At the end of a small robot's forearm, a bracket carries the servo that turns the gripper. The forearm's links keep the bracket level. They hold it at two pivot axes, one 35 mm above the other. Take the lower one, in the arm's middle plane, as zero.

On each side a 3.94 mm sleeve is clamped by an M3 screw against a firm metal face 23 mm from the middle. The screws run inward to 8 mm from the middle.

The micro servo's case is 22.8 by 12.2 mm, with ears 2.5 mm thick and holes 27.8 mm apart. Its output points down, and the ears' seat must lie 4.5 mm above zero to suit the gripper. The servo must come out without taking the arm apart, and its lead and the gripper's go back over the bracket. If the arm drives into the desk, the jaws take 10 N about 42 mm ahead of the pivots. Build quantity: 20 a year.

Two upright lugs, 6 mm thick, take all four pivots, each with a threaded brass insert that gives the sleeve its metal face. A cross tie at 24.5 to 30 mm height joins the lugs, and two sloping braces tie them to the shelf below. The tie stays below the upper screws, and the leads pass over it.

The servo sits in a shelf 5.2 mm thick. Its opening is open at the front, so the servo slides out forward after two screws. The output axis lies 8.9 mm ahead of the pivots, which leaves 1.3 mm between the case and the lower screws.

The open shelf is a fork, and its arms are weakest at the ear screws. There 10 N × 33 mm on the two arms gives about 10 MPa.

PETG is chosen for the servo's warmth and for knocks. The bracket prints on its back, with the shelf upright, so this bending pulls across the layers. The low stress allows it.

The model, in CadQuery:

```python
"""Wrist bracket. The origin is the lower pivot."""

from math import sqrt
import cadquery as cq

SIDES = (-1, 1)
SMALL_PILOT = 1.8
PIVOT_INSERT_D = 5
PIVOT_INSERT_L = 6
MICRO_L = 22.8
MICRO_W = 12.2
MICRO_NOSE = 6.1
MICRO_HOLES = 27.8
MICRO_MID = MICRO_NOSE - MICRO_L / 2
MICRO_EAR_AT = [MICRO_MID + s * MICRO_HOLES / 2 for s in (-1, 1)]
RISE = 35
LUG_IN = 17
LUG_OUT = LUG_IN + PIVOT_INSERT_L
WRIST_R, WRIST_POST, SHELF_Z, SHELF_TOP, SHELF_FRONT, WRIST_TIE = 4.7, -3.5, 4.5, 9.7, -12, (24.5, 30)
WRIST_AXIS = (-8.9, -MICRO_MID)


def lug(s):
    """Upright with a round end at each pivot, from LUG_IN outward."""
    h = sqrt(WRIST_R**2 - WRIST_POST**2)  # where the post's flat meets the round ends
    return (
        cq.Workplane("XZ", origin=(0, s * LUG_IN, 0))
        .moveTo(WRIST_R, 0)
        .lineTo(WRIST_R, RISE + WRIST_R)
        .lineTo(0, RISE + WRIST_R)
        .threePointArc((-WRIST_R, RISE), (WRIST_POST, RISE - h))
        .lineTo(WRIST_POST, h)
        .threePointArc((0, -WRIST_R), (WRIST_R, 0))
        .close()
        .extrude(-s * PIVOT_INSERT_L)
    )


def brace(s):
    return (
        cq.Workplane("YZ", origin=(1, 0, 0))
        .polyline([(s * 4, SHELF_TOP), (s * 10, SHELF_TOP), (s * LUG_IN, 16), (s * LUG_IN, 21.5)])
        .close()
        .extrude(WRIST_R - 1)
    )


x = WRIST_AXIS[0]

# tie and two braces
tie = (
    cq.Workplane("YZ", origin=(1, 0, 0))
    .center(0, sum(WRIST_TIE) / 2)
    .rect(2 * LUG_IN, WRIST_TIE[1] - WRIST_TIE[0])
    .extrude(WRIST_R - 1)
)

shelf = (
    cq.Workplane("XY", origin=(0, 0, SHELF_Z))
    .polyline([
        (WRIST_R, -LUG_OUT), (WRIST_R, LUG_IN), (x - 1.5, LUG_IN),
        (SHELF_FRONT, LUG_IN - 1.5), (SHELF_FRONT, -LUG_IN), (x, -LUG_OUT),
    ])
    .close()
    .extrude(SHELF_TOP - SHELF_Z)
)
servo_slot = (
    cq.Workplane("XY")
    .center(x, 0)
    .rect(MICRO_W + 0.4, MICRO_L + 0.4)
    .extrude(2 * SHELF_TOP)
)
pilots = (
    cq.Workplane("XY")
    .pushPoints([(x, WRIST_AXIS[1] + y) for y in MICRO_EAR_AT])
    .circle(SMALL_PILOT / 2)
    .extrude(2 * SHELF_TOP)
)
shelf = shelf.cut(servo_slot).cut(pilots)

pivots = (
    cq.Workplane("XZ")
    .pushPoints([(0, 0), (0, RISE)])
    .circle(PIVOT_INSERT_D / 2)
    .extrude(LUG_OUT + 1, both=True)
)

bracket = shelf
for s in SIDES:
    bracket = bracket.union(lug(s)).union(brace(s))

result = bracket.union(tie).cut(pivots)
```
